- Holds an encoder magnet on the end of a thin spindle, which turns as a robotic hand's tendon drive moves.
- Datum: the encoder chip's face. The magnet, 6 mm across and 2.5 mm thick, must face it at 0.8 mm and turn on the spindle's axis.
- Spindle: a 2 mm steel pin, 12 mm long, which comes from the side away from the chip.
- The arm that carries the spindle's bush begins 7 mm from the chip; the cup must not rub on it.
- Other parts leave a space 10 mm across round the axis.
- Motion: 281 degrees in about 1.2 s, back and forth, with almost no load.
- 20 needed each year.

There is hardly any load, so what counts is that magnet and spindle share one axis and stay together. I print the cup in PA12 with its axis upright, which keeps both bores round and in line.

It is 8.4 mm across. The magnet's pocket is 6.15 mm wide and 2.5 mm deep, so the magnet ends flush with the rim, and a wall of 1.1 mm surrounds it. The 0.15 mm of play is for glue.

From the other side a 2.15 mm bore takes the spindle, with a small lead-in. The cup is 6 mm long, which gives the pin 3.5 mm of glued length behind the magnet. With the 0.8 mm gap, the cup ends 6.8 mm from the chip and clears the arm by about 0.2 mm. Pin and magnet meet inside, so the pocket's depth also sets how far the pin goes in.

The model, in CadQuery:

```python
"""Magnet cup. Z = 0 is the rim round the magnet, 0.8 mm from the chip's face; Z runs away from the chip."""

import cadquery as cq

GLUE_PLAY = 0.15
MAGNET_D = 6
MAGNET_THICK = 2.5
CUP_D = 8.4
AXLE_D = 2
LEAD = 0.3

CUP_LONG = 6

cup = (
    cq.Workplane("XY")
    .circle(CUP_D / 2)
    .extrude(CUP_LONG)
    .faces(">Z")
    .workplane()
    .cskHole(AXLE_D + GLUE_PLAY, AXLE_D + GLUE_PLAY + 2 * LEAD, 90)
    .faces("<Z")
    .workplane()
    .hole(MAGNET_D + GLUE_PLAY, MAGNET_THICK)
)

result = cup
```
